We need padding between a hard forearm cuff and bare skin, worn for an hour a day.

X runs from the wrist to the elbow. The cuff's inside is close to an ellipse, 73 x 59 mm at X 20 and 105 x 76 at X 116. Its rear rim lies in a plane that crosses the arm's axis at X 73 and leans 40.5°, so that the cuff is shorter on the back of the arm. The palm side is open up to X 86, and behind that it closes as a narrow ring. This ring bears on the arm with up to 10 N.

A strap passes through the wall up to X 8 and must stay free. On the back of the arm there are 2.4 mm between cuff and skin at X 10, and more behind it. The padding must stay in place when the arm slides in from behind. Fifty a year, each to measure.

Foam of 2 mm fits the gap of 2.4 mm at the front, and leaves the arm more room behind it to slide in. An adhesive back holds it over its whole face.

It is cut flat, so it must lie in the cuff without creases. I therefore lay it on straight lines between points where the front and rear sections run alike. Such a surface bends only one way at a time, and unrolls.

The front edge stops at X 10, clear of the strap. Along the open palm side it follows the cuff's rim. At the rear it runs 3 mm further along the arm than the cuff does, so that the skin meets foam before the hard edge.

The two ends meet 140° round from the back toward the thumb, with a gap of 1.2°, about 0.9 mm, for cutting and laying errors. There the cuff is only the narrow ring, so the seam is short.

The model, in build123d:

```python
"""Forearm liner."""

import math
from build123d import *

WALL = 4
SHELL_ROWS = [
    (-150, -44.5, 56.5, -30, 25, 6, -8, 2.8),
    (-121, -45.5, 56.5, -30, 27, 6, -8, 2.8),
    (-102, -49.5, 57, -30, 32, 6, -6, 2.9),
    (-82, -48.5, 57, -32, 30, 6, -6, 2.6),
    (-66, -47, 62, -36, 29, 6, -8, 2.4),
    (-49, -45, 71, -38, 30, 5, -11, 2.3),
    (-34, -43, 66, -37, 30.5, 3, -10, 2.2),
    (-19, -41, 53.5, -34, 31.5, 2, -7, 2.1),
    (-4, -39, 39, -31, 32, 0, -1, 2),
    (8, -39, 38.5, -32, 33, 0, 0, 2),
    (20, -41, 40.5, -32.5, 34.5, 0, 0, 2),
    (116, -57, 56, -38, 46.5, 0, 0, 2),
]
REAR_X, REAR_SLANT = 73, 40.5  # the rear rim: x at the arm's axis, and its lean
REAR_RIM = Plane(Pos(REAR_X, 0, 0) * Rot(0, -90 - REAR_SLANT, 0))  # the shell is printed standing on it
WING_RIM = [(10, -12, 60), (60, -18, 60), (86, -27, 8), (87, -60, 0)]  # the ring behind it bears on the forearm's palm side
LINER_T, LINER_PROUD = 2, 3
SEAM_ANGLE, SEAM_GAP = 140, 1.2  # degrees round from the back, where the forearm liner's two ends meet
FOREARM_LINER_X = (SHELL_ROWS[-1][0], 10)


def between(rows, x):
    """The row at x, on smooth curves through the given rows."""
    k = max(0, min(sum(r[0] <= x for r in rows) - 1, len(rows) - 2))
    rate = lambda i: [(b - a) / (rows[i + 1][0] - rows[i][0]) for a, b in zip(rows[i], rows[i + 1])]
    slope = lambda i: [2 * p * q / (p + q) if p * q > 0 else 0 for p, q in zip(rate(max(i - 1, 0)), rate(min(i, len(rows) - 2)))]
    h = rows[k + 1][0] - rows[k][0]
    t = (x - rows[k][0]) / h
    return [(1 + 2 * t) * (1 - t) ** 2 * a + t * (1 - t) ** 2 * h * p + t * t * (3 - 2 * t) * b + t * t * (t - 1) * h * q
            for a, b, p, q in zip(rows[k], rows[k + 1], slope(k), slope(k + 1))]


def on_rows(rows, x, angle):
    _, y0, y1, z0, z1, crown, side, n = between(rows, x)
    s, c = math.sin(math.radians(angle)), math.cos(math.radians(angle))
    k, mid = (abs(s) ** n + abs(c) ** n) ** (-1 / n), side * (1 + s) / 2
    return Vector(x, crown + k * s * (y1 - crown if s > 0 else crown - y0), mid + k * c * (z1 - mid if c > 0 else mid - z0))


def outward(x, angle, rows=SHELL_ROWS):
    along = on_rows(rows, x + 0.5, angle) - on_rows(rows, x - 0.5, angle)
    return along.cross(on_rows(rows, x, angle + 1) - on_rows(rows, x, angle - 1)).normalized()


def spot(x, angle, inset=0, rows=SHELL_ROWS):
    """The point at x, so many degrees round from the back toward the thumb, and inset under the outer face."""
    n = outward(x, angle, rows)
    return on_rows(rows, x, angle) - Vector(0, n.Y, n.Z) * (inset / (1 - n.X ** 2))


def steps(a, b, count):
    return [a + (b - a) * k / count for k in range(count + 1)]


def first_where(passed, low, high):
    for _ in range(24):
        low, high = (low, (low + high) / 2) if passed((low + high) / 2) else ((low + high) / 2, high)
    return low


def lofted(ribs):
    curves = [Edge.make_spline(list(rib), parameters=list(range(len(rib)))) for rib in ribs]
    return Shell.make_loft([Wire([curve]) for curve in sorted(curves, key=lambda c: -(c @ 0).X)]).face()


def ruling(xs, angle, inset=WALL):
    """A straight line along the inside of the shell, between points where two sections run alike: flat foam lies on such lines."""
    run = lambda x, a: spot(x, a + 0.5, inset) - spot(x, a - 0.5, inset)
    first = run(xs[0], angle)
    return spot(xs[0], angle, inset), spot(xs[1], first_where(lambda a: run(xs[1], a).cross(first).X > 0, angle - 45, angle + 45), inset)


def prism(plane, corners, length):
    with BuildPart() as cutter:
        with BuildSketch(plane) as outline:
            Polygon(*[c[:2] for c in corners], align=None)
            for u, v, radius in corners:
                if radius:
                    fillet(outline.vertices().sort_by_distance((u, v, 0))[0], radius)
        extrude(amount=length, dir=plane.z_dir)
    return cutter.part


def trimmed(face, *cutters):
    for cutter in cutters:
        face = Compound([face]).cut(cutter).faces().sort_by(SortBy.AREA)[-1]
    return face


def behind_rim(proud):
    return Pos(proud, 0, 0) * REAR_RIM.location * Solid.make_box(200, 200, 100, Plane((-100, -100, -100)))


ROUND_THE_ARM = steps(SEAM_ANGLE + SEAM_GAP / 2 - 360, SEAM_ANGLE - SEAM_GAP / 2, 24)


def forearm_liner_face():
    return trimmed(
        lofted(zip(*[ruling(FOREARM_LINER_X, angle) for angle in ROUND_THE_ARM])),
        behind_rim(LINER_PROUD),
        prism(Plane.XZ.offset(-70), [(0, -60, 0), (0, -11, 0), *WING_RIM[1:]], 140))


with BuildPart() as liner:
    thicken(forearm_liner_face(), -LINER_T)

result = liner.part
```
